- Two of these grip a chain sprocket, one on each side, and slip when the drive jams. 20,000 are needed a year.
- One side bears on a flat metal face 65 mm across, the other on the sprocket's flat side, which has a 41 mm bore.
- A barrel of 34.95 mm passes through the middle. Part of it is threaded M35 x 1.5, and the piece must slide over that by hand.
- Clamp force is up to 3.6 kN. Each piece passes 27 N m in either direction, at a friction coefficient of about 0.3.
- It may wear by 1.25 mm before it is changed.
- At most 3.5 mm thick when new.
- It runs dry, with slips of up to 10 seconds.

A plain loose ring does this job, and it can be changed without tools for rivets or glue. It is fibre-filled phenolic friction compound, hot pressed from a weighed charge in a shut mould.

The ring uses the whole metal face, 65 mm outside. The 35.3 mm bore leaves 0.35 mm of play over the thread. The run-in mean radius is then 25.1 mm, and 0.3 x 3,600 x 0.0251 gives the 27 N m. Pressure is 3,600 / 1,998 = 1.8 MPa on the sprocket side, where the contact starts at 41 mm.

New thickness is 3.2 mm, so 1.95 mm is left when it is changed, still over half. Both edges have 1 degree of draft to leave the mould. The two faces are pressed with extra stock and skimmed flat and parallel, so that the clamp force spreads evenly.

CAD program (OpenSCAD, mm):

```openscad
// Friction facing. Both faces carry the stock for finishing.

$fn = 180;

OUTER_D = 65;
THREAD_D = 35;
FREE_BORE = THREAD_D + 0.3;  // the ring slides over the thread
FACING_T = 3.2;
FACING_DRAFT = 1;  // on both edges, for the mould
stock = 0;

module facing() {
    height = FACING_T + 2 * stock;
    inset = height * tan(FACING_DRAFT);

    rotate_extrude()
        translate([0, -stock])
            polygon([
                [FREE_BORE / 2, 0],
                [OUTER_D / 2, 0],
                [OUTER_D / 2 - inset, height],
                [FREE_BORE / 2 + inset, height]
            ]);
}

facing();
```
